A 74 kg battery drawer slides out sideways between two wheels of a mobile robot, and this part is its front. Heights count from the floor, widths about the drawer's centreline. The opening behind it is 506 mm wide up to 310 mm, but 560 mm wide from 222 mm upward, for the slides. The wheels are 280 mm across with axes 800 mm apart, 140 mm up, and the gearbox flanges leave 636 mm between them. The tub's underside is at 40 mm. The drawer's pan, 500 mm wide, and a pull handle are fixed to this front. Shut, it must hold the drawer against sideways braking at 4.9 m/s², and let in cooling air above the batteries, whose tops are at 265 mm.

The wheels shape this plate. At axle height they leave 520 mm, so the door narrows to a 512 mm waist there. That gives 4 mm to each wheel and still covers the 506 mm opening by 3 mm a side. Below the waist it widens to 548 mm. Above, where the wheels curve away, it flares over the slides' opening to a 630 mm head, which fits between the gearbox flanges.

The head also has room for two M8 screws, 303 mm either side of the middle and 292 mm up. Braking pulls with 74 × 4.9 = 363 N, about 180 N a screw.

I laser-cut it from 6.35 mm S235, stiff without bent edges and easy to weld to pan and handle. Twelve slots of 100 by 7 mm, in three rows centred 278 mm up, let air in. The eight in the upper two rows open over the battery tops; the lowest row, 260.5 to 267.5 mm up, lies mostly below them and adds little. All corners are rounded to 6 mm.

CAD program (CadQuery, mm):

```python
"""Battery door, drawn lying flat: y is the height above the floor, and z points out of the robot."""

import cadquery as cq

TUB_Z = 40
TUB_T = 6.35
WHEEL_R = 140
DOOR = (548, 315)
DOOR_WAIST = 512
DOOR_HEAD = (630, 276)
DOOR_SCREWS = [(-303, 292), (303, 292)]
DOOR_VENT_Z = 278
LOUVRE = (6, 10)
CLEAR = {2.5: 2.9, 3: 3.4, 4: 4.5, 5: 5.5, 6: 6.6, 8: 9, 12: 14}

half, top, waist, head = DOOR[0] / 2, DOOR[1], DOOR_WAIST / 2, DOOR_HEAD[0] / 2
side = [
    (half, TUB_Z),
    (half, WHEEL_R - 74),
    (waist, WHEEL_R - 40),
    (waist, WHEEL_R + 40),
    (half, WHEEL_R + 74),
    (head, DOOR_HEAD[1]),
    (head, top),
]

result = (
    cq.Workplane("XY")
    .polyline(side + [(-x, z) for x, z in reversed(side)])
    .close()
    .extrude(TUB_T)
    .edges("|Z")
    .fillet(6)
    .faces(">Z")
    .workplane(origin=(0, 0, 0))
    .pushPoints(DOOR_SCREWS)
    .hole(CLEAR[8])
    .faces(">Z")
    .workplane(origin=(0, DOOR_VENT_Z, 0))  # air comes in over the batteries
    .rarray(115, LOUVRE[0] + 8, 4, 3)
    .slot2D(100, LOUVRE[0] + 1)
    .cutThruAll()
)
```
